A desk telephone's receiver cord ends in 2 mm pin tips, which are pushed into cross holes in small brass posts and clamped from above. This part does the clamping.

- Each post has an M3 thread down from its top face. Taking that face as datum, the pin's upper side lies 5.15 mm down in the base posts and 3.95 mm down in the receiver's posts. The threaded holes are 8 and 6.3 mm deep.
- One part must serve both kinds of post.
- Customers change cords with bare fingers, without tools.
- With a pin clamped, nothing may stand more than 8 mm above the post, because the receiver hangs over it.
- Use is indoors, sometimes damp.
- Four per telephone, 3,200 a year.

The screw must press on the pin before its head meets the post, in both posts. The deeper pin lies 5.15 mm down, so I make the screw 7 mm long under the head. That leaves 1.85 mm under the head on the base and about 3 mm on the receiver, and the head stands at most 5.3 mm above the post.

It is turned from free-cutting brass bar in one chucking, which suits 3,200 a year and stands damp. The head is 8 mm across and 2.2 mm thick, which finger and thumb can hold, with its edges rounded to 0.7 mm. The M3 thread is 5.8 mm long. Above it, a relief 2.3 mm in diameter and 1.2 mm long lets the threading tool run out before the head. The tip is chamfered to 2.2 mm, so it starts easily in the hole and still has a flat end to bear on the pin.

The model, in FreeCAD:

```python
"""Thumb screw. Z runs up from the tip; with a pin clamped, the post's top face lies at Z 5.15 on the base and 3.95 on the receiver."""

import FreeCAD as App
import Part
from FreeCAD import Vector

thumb_d, thumb_t, thumb_l = 8, 2.2, 7

tip = Part.makeCone(1.1, 1.5, 0.4)
shank = Part.makeCylinder(1.5, thumb_l - 1.2 - 0.4, Vector(0, 0, 0.4))
neck = Part.makeCylinder(1.15, 1.2, Vector(0, 0, thumb_l - 1.2))

head = Part.makeCylinder(thumb_d / 2, thumb_t, Vector(0, 0, thumb_l))
rims = [e for e in head.Edges if isinstance(e.Curve, Part.Circle)]
head = head.makeFillet(0.7, rims)

screw = tip.multiFuse([shank, neck, head]).removeSplitter()

result = screw
Part.show(result)
```
